This part joins a palletizing arm's turning column to its slewing ring. All positions are from the swing axis. Underneath sit the ring's turning race (340 outside, 265 bore, twelve M12 from below on 300) and a stop sleeve (spigot 166, bore 118 for cables, eight M12 and four 16 mm dowels on 142). On top stand the column's foot (eight M12 at ±185/±90 and ±90/±185, 10 mm dowels at 0/±205) and, centred at x = −262.5, a gearbox with four M10 on 165 and a setting ring of 140, offset 0.7 in −y. The fixed race's twelve M12 screws, heads 18, go in from above on 378. A sheet guard round the ring's 440 mm teeth and a drive cover hang on the edge. Loads are 3.2 kNm of tilt, 2.5 kNm of drive torque and 16 kNm for an instant at the end stop. Yearly need: 120.

Everything meets in one plane, so a flat plate does the job: 25 mm mild steel, laser-cut, with only the seats milled.

The outline is a disc of 476, which covers the 440 mm teeth, with a tongue 200 wide that reaches 408 mm out to carry the gearbox. Recesses underneath, 2 mm deep for the race and 3 mm for the sleeve, centre both on the swing axis. The setting ring gets a through bore of 140. Twelve holes of 20 let the fixed race's screws, heads and all, pass through. Cables rise through a bore of 110.

The stop's blow decides the thickness. Each dowel takes 16,000/(4 × 0.071) = 56 kN. Over about 21 mm of plate that presses 56,000/(16 × 21) = 167 MPa, below the steel's 225 at this thickness. The dowel holes are reamed together with the sleeve, so that all four share the load.

The sleeve's screw heads are sunk under the top face. M5 threads in the edge hold guard and cover.

The part in FreeCAD (millimetres):

```python
"""Turntable."""

import FreeCAD as App
import Part
from FreeCAD import Vector
from math import atan2, cos, degrees, radians, sin, sqrt


def polar(r, angle):
    return r * cos(radians(angle)), r * sin(radians(angle))


def circle(d, count, start=0):
    return [polar(d / 2, start + 360 * k / count) for k in range(count)]


def corners(x, y):
    return [(x, y), (-x, y), (-x, -y), (x, -y)]


PITCH = {4: 0.7, 5: 0.8, 6: 1, 8: 1.25, 10: 1.5, 12: 1.75, 16: 2}
CLEAR = {4: 4.5, 5: 5.5, 6: 6.6, 8: 9, 10: 11, 12: 13.5, 16: 17.5}
SINK = {6: (11, 6.5), 8: (15, 8.5), 10: (18, 10.5), 12: (20, 12.5)}
DOWEL_D = 10
LEAD_IN = 0.5  # chamfer on seats and spigots
CABLE_BORE = 110
MODULE = 5
RING_TEETH = 86
PINION_TEETH = 19
RING_RACE = 340
RING_BORE = 265
OUTER_BOLTS, INNER_BOLTS = circle(378, 12, 15), circle(300, 12, 15)
PINION_X = -MODULE * (RING_TEETH + PINION_TEETH) / 2
KEY_HOLE = 20
SLEEVE_PILOT = 166
SLEEVE_SEAT = 3
SLEEVE_BOLTS = circle(142, 8, 22.5)
SLEEVE_DOWELS = circle(142, 4, 45)
SHEAR_PIN = (16, 45)
TABLE_D, TABLE_T, TABLE_SEAT, TONGUE_W, TONGUE_X, TABLE_FLAT = 476, 25, 2, 200, -408, 230  # tongue, and a flat under the column's foot
SWING_HOLES = circle(165, 4, 45)
SWING_UNIT_HOLES = [(PINION_X + x, y) for x, y in SWING_HOLES]
MESH_D = 140
MESH_THROW = 0.7
MESH_AT = (PINION_X, -MESH_THROW)
GUARD_ANGLES = (-133, 60, 95, 133)  # screws at both ends and at the back
TONGUE_HOLES = (-40, 40)
FOOT_BOLTS, FOOT_DOWELS = corners(185, 90) + corners(90, 185), [(0, 205), (0, -205)]


def holes(shape, d, z0, z1, points=((0, 0),)):
    return shape.cut([Part.makeCylinder(d / 2, abs(z1 - z0), Vector(x, y, min(z0, z1))) for x, y in points])


def seat(shape, d, mouth, floor, points=((0, 0),)):
    """A bore with a lead-in at its mouth."""
    shape = holes(shape, d, mouth, floor, points)
    inward = Vector(0, 0, 1 if floor > mouth else -1)
    return shape.cut([Part.makeCone(d / 2 + LEAD_IN, d / 2, LEAD_IN, Vector(x, y, mouth), inward) for x, y in points])


def sunk(shape, m, mouth, far, points):
    """Counterbored clearance holes for cap screws."""
    shape = holes(shape, CLEAR[m], mouth, far, points)
    return holes(shape, SINK[m][0], mouth, mouth + SINK[m][1] * (1 if far > mouth else -1), points)


def tap_drill_depth(m, depth):
    return round(depth + 3 * PITCH[m] + 0.3 * (m - PITCH[m]), 1)


def blind_threads(shape, m, depth, places):
    """Tapped holes, each place a point and the way out of the hole; the tap drill goes three pitches further."""
    r, tip = (m - PITCH[m]) / 2, tap_drill_depth(m, depth)
    straight = tip - 0.6 * r
    for point, way in places:
        mouth, inward = Vector(*point), Vector(*way) * -1
        shape = shape.cut(Part.makeCylinder(m / 2, depth, mouth, inward))
        shape = shape.cut(Part.makeCylinder(r, straight, mouth, inward))
        shape = shape.cut(Part.makeCone(r, 0, 0.6 * r, mouth + inward * straight, inward))
    return shape


def turntable_side(s):
    """One side of the outline, from the flat to the tongue's end; s is the sign of y."""
    rim, half, r = TABLE_D / 2, TONGUE_W / 2, 15
    flat_y = sqrt(rim ** 2 - TABLE_FLAT ** 2)
    # centre of the fillet between rim and tongue
    neck_y = half + r
    neck_x = -sqrt((rim + r) ** 2 - neck_y ** 2)
    k = rim / (rim + r)
    dx, dy = polar(r, (-90 - degrees(atan2(neck_y, -neck_x))) / 2)
    c = r * cos(radians(45))

    on_rim = Vector(neck_x * k, s * neck_y * k, 0)
    on_tongue = Vector(neck_x, s * half, 0)
    corner = Vector(TONGUE_X + r, s * half, 0)
    return [
        Part.Arc(Vector(TABLE_FLAT, s * flat_y, 0), Vector(0, s * rim, 0), on_rim).toShape(),
        Part.Arc(on_rim, Vector(neck_x + dx, s * (neck_y + dy), 0), on_tongue).toShape(),
        Part.LineSegment(on_tongue, corner).toShape(),
        Part.Arc(corner, Vector(TONGUE_X + r - c, s * (half - r + c), 0), Vector(TONGUE_X, s * (half - r), 0)).toShape(),
    ]


def turntable_blank():
    flat_y = sqrt((TABLE_D / 2) ** 2 - TABLE_FLAT ** 2)
    end_y = TONGUE_W / 2 - 15
    flat = Part.LineSegment(Vector(TABLE_FLAT, -flat_y, 0), Vector(TABLE_FLAT, flat_y, 0)).toShape()
    end = Part.LineSegment(Vector(TONGUE_X, end_y, 0), Vector(TONGUE_X, -end_y, 0)).toShape()
    outline = Part.Wire([flat] + turntable_side(1) + [end] + turntable_side(-1)[::-1])
    plate = Part.Face(outline).extrude(Vector(0, 0, TABLE_T))
    plate = holes(plate, CABLE_BORE, 0, TABLE_T)
    return holes(plate, KEY_HOLE, 0, TABLE_T, OUTER_BOLTS)


TABLE_SEAT_INSIDE, EDGE_THREAD = RING_BORE - 5, 10
TABLE_RIM_HOLES = [((*polar(TABLE_D / 2, a), TABLE_T / 2), (*polar(1, a), 0)) for a in GUARD_ANGLES]
TABLE_END_HOLES = [((TONGUE_X, y, TABLE_T / 2), (-1, 0, 0)) for y in TONGUE_HOLES]

plate = turntable_blank()

race = Part.makeCylinder(RING_RACE / 2, TABLE_SEAT)
race = race.fuse(Part.makeCone(RING_RACE / 2 + LEAD_IN, RING_RACE / 2, LEAD_IN))
race = race.cut(Part.makeCylinder(TABLE_SEAT_INSIDE / 2, TABLE_SEAT))
plate = plate.cut(race)

plate = seat(plate, SLEEVE_PILOT, 0, SLEEVE_SEAT)
plate = seat(plate, MESH_D, TABLE_T, 0, [MESH_AT])
plate = sunk(plate, 12, TABLE_T, 0, SLEEVE_BOLTS)
plate = holes(plate, 10, 0, TABLE_T, SWING_UNIT_HOLES)
plate = holes(plate, 12, 0, TABLE_T, FOOT_BOLTS + INNER_BOLTS)
plate = seat(plate, DOWEL_D, TABLE_T, 0, FOOT_DOWELS)
plate = seat(plate, SHEAR_PIN[0], TABLE_T, 0, SLEEVE_DOWELS)
plate = blind_threads(plate, 5, EDGE_THREAD, TABLE_RIM_HOLES + TABLE_END_HOLES)

result = plate.removeSplitter()
Part.show(result)
```
